- Visible frame round a recessed door pull; it covers the cut edge of the steel. One on each of two doors, 60,000 a year.
- Datum: centre of the pull on the door's outer face, x towards the hinge, z outward.
- The skin, 0.8 thick, has a round-ended opening 158 x 27, centred on x = 4, and three 5.6 holes at (0, 93), (0, -93) and (-21.5, 0).
- Behind it sits a finger cup with a recess 5.4 wide at each hole, down to z = -3.4. The cup's hollow is 33 x 168 at the skin, centred on x = 0, so the fingers hook behind the skin on the side away from the hinge and pull on the steel.
- Three 2.2 mm tapping screws come from behind, 6.5 long, heads at z = -5. They must not show in front.
- Pressed ribs begin at x = 29.5.
- The door is opened with up to 40 N. Oily hands.

A frame that must hide an edge, take screws from behind and show none is a moulding. ABS gives a good visible face and takes thread-forming screws.

The frame is 49 x 200 x 3, and clears the ribs by 5 mm. Its opening, 25 x 156, is 1 mm smaller all round than the hole in the skin, so the cut steel is hidden from the front. Behind, a frame that ended at z = 0 would leave the fingers to pull on the bare 0.8 mm edge, which can cut them. So the opening has a collar that passes through the skin, 0.7 thick and 1.3 deep, its rim rounded at 0.3; it leaves 0.3 to the steel and stands only 0.5 past it, so the fingers still bear on the steel beside it. It runs round the side away from the hinge and both ends as far as x = 15, where it is cut square and clears the cup's wall by 0.6; from there on the cup shields the edge, which overhangs the cup's wall by 0.3 at most. The opening sits 4 mm off centre, which leaves a band 16 wide for the middle screw.

Three bosses, 5 mm across and 3.2 long, pass through the skin into the cup's recesses, so they locate both parts. Their 1.7 pilots are blind and stop 1 mm below the front face. The screws grip over 4.7 mm.

The outside and the opening have 3 degrees of draft and the collar has 1, so a two-plate mould parted at the back face is enough. The outer front edge is rounded at 1 for the hand. The opening's front edge is rounded at 1 as well, because the fingers pass it and a sharp one would scrape them.

The model, in CadQuery:

```python
"""Pull bezel."""

import cadquery as cq

BEZEL_W = 49
BEZEL_H = 200
BEZEL_T = 3
GRIP_W = 25
GRIP_H = 156
GRIP_OFFSET = 4
PULL_SCREWS = ((0, 93), (0, -93), (-21.5, 0))
BOSS_D = 5
BOSS_H = 3.2
COLLAR_T = 0.7
COLLAR_H = 1.3
COLLAR_R = 0.3
COLLAR_END = (11, 7.3)  # its outer corner, from the centre of the opening's round end

outline = cq.Sketch().rect(BEZEL_W, BEZEL_H).vertices().fillet(4)
bezel = (
    cq.Workplane("XY")
    .placeSketch(outline)
    .extrude(BEZEL_T, taper=3)
)

grip = (
    cq.Workplane("XY")
    .center(GRIP_OFFSET, 0)
    .slot2D(GRIP_H, GRIP_W, 90)
    .extrude(BEZEL_T, taper=-3)
)
bezel = bezel.cut(grip).faces(">Z").edges().fillet(1)

# collar over the cut steel, drawn upright and then turned over
collar = (
    cq.Workplane("XY")
    .center(GRIP_OFFSET, 0)
    .slot2D(GRIP_H + 2 * COLLAR_T, GRIP_W + 2 * COLLAR_T, 90)
    .extrude(COLLAR_H, taper=1)
)
hollow = (
    cq.Workplane("XY")
    .center(GRIP_OFFSET, 0)
    .slot2D(GRIP_H, GRIP_W, 90)
    .extrude(COLLAR_H, taper=-1)
)
collar = collar.cut(hollow).faces(">Z").edges().fillet(COLLAR_R)

# towards the hinge the cup's wall takes the collar's place
centre = (GRIP_H - GRIP_W) / 2
far_x = 2 * COLLAR_END[0]
far_y = centre + 2 * COLLAR_END[1]
hinge_side = (
    cq.Workplane("XY")
    .center(GRIP_OFFSET, 0)
    .polyline([(0, centre), (far_x, far_y), (far_x, -far_y), (0, -centre)])
    .close()
    .extrude(BEZEL_T)
)
collar = collar.cut(hinge_side).rotate((0, 0, 0), (1, 0, 0), 180)
bezel = bezel.union(collar)

boss = cq.Solid.makeCone(BOSS_D / 2 - 0.1, BOSS_D / 2, BOSS_H, pnt=cq.Vector(0, 0, -BOSS_H))
bosses = (
    cq.Workplane("XY")
    .pushPoints(PULL_SCREWS)
    .eachpoint(lambda loc: boss.moved(loc))
)
bezel = bezel.union(bosses)

# pilots for ST2.2
pilots = (
    cq.Workplane("XY", origin=(0, 0, 2))
    .pushPoints(PULL_SCREWS)
    .circle(1.7 / 2)
    .extrude(-(BOSS_H + 2))
)
bezel = bezel.cut(pilots)

result = bezel
```
